A robot's 2 mm aluminium roof has a service opening of 90 x 44 mm, which needs a removable cover against dust and dropped objects. From the opening's centre, a beam lies directly under the roof from x -94 to -54 mm, and on top a charging rail starts at y 54 mm. The cover is taken off from above with hand tools, nothing below the roof can be reached to hold a nut, and it should bear the press of a hand, about 100 N; one per robot, 300 a year, indoors.

A flat plate is enough, so the hatch is laser-cut from 2 mm 5052 like the roof and needs no bending.

Its fixings decide its length. Between the opening and the beam there are only 9 mm, too little for a captive nut of 7.9 mm with metal round it. The hatch therefore reaches across the beam, and its far pair of screws lies beyond it. That makes it 168 mm long, centred at x -22.

At 60 mm wide it overlaps the opening by 8 mm on each long side, and by 17 mm at the end away from the beam, so a hand's press goes straight into the roof. It stays 24 mm clear of the charging rail.

Four 4.5 mm holes, 156 x 44 mm apart, take M4 screws into captive nuts in the roof. The corners have a 4 mm radius.

CAD program (FreeCAD, mm):

```python
"""Roof hatch. Its origin is the middle of its underside, which lies on the roof at x -22 from the opening's centre."""

import FreeCAD as App
import Part
from FreeCAD import Vector

ROOF_T = 2
CLEAR = {3: 3.4, 4: 4.5, 5: 5.5, 6: 6.6, 16: 17}
HATCH = (168, 60)
HATCH_SCREWS = [(x, y) for x in (-78, 78) for y in (-22, 22)]


def block(length, width, z0, z1, r):
    box = Part.makeBox(length, width, z1 - z0, Vector(-length / 2, -width / 2, z0))
    corners = [e for e in box.Edges if e.BoundBox.ZLength > (z1 - z0) / 2]
    return box.makeFillet(r, corners)


def holes(d, points, z0=-100, z1=100):
    return [Part.makeCylinder(d / 2, z1 - z0, Vector(x, y, z0)) for x, y in points]


hatch = block(*HATCH, 0, ROOF_T, 4)
hatch = hatch.cut(holes(CLEAR[4], HATCH_SCREWS))

result = hatch
Part.show(result)
```
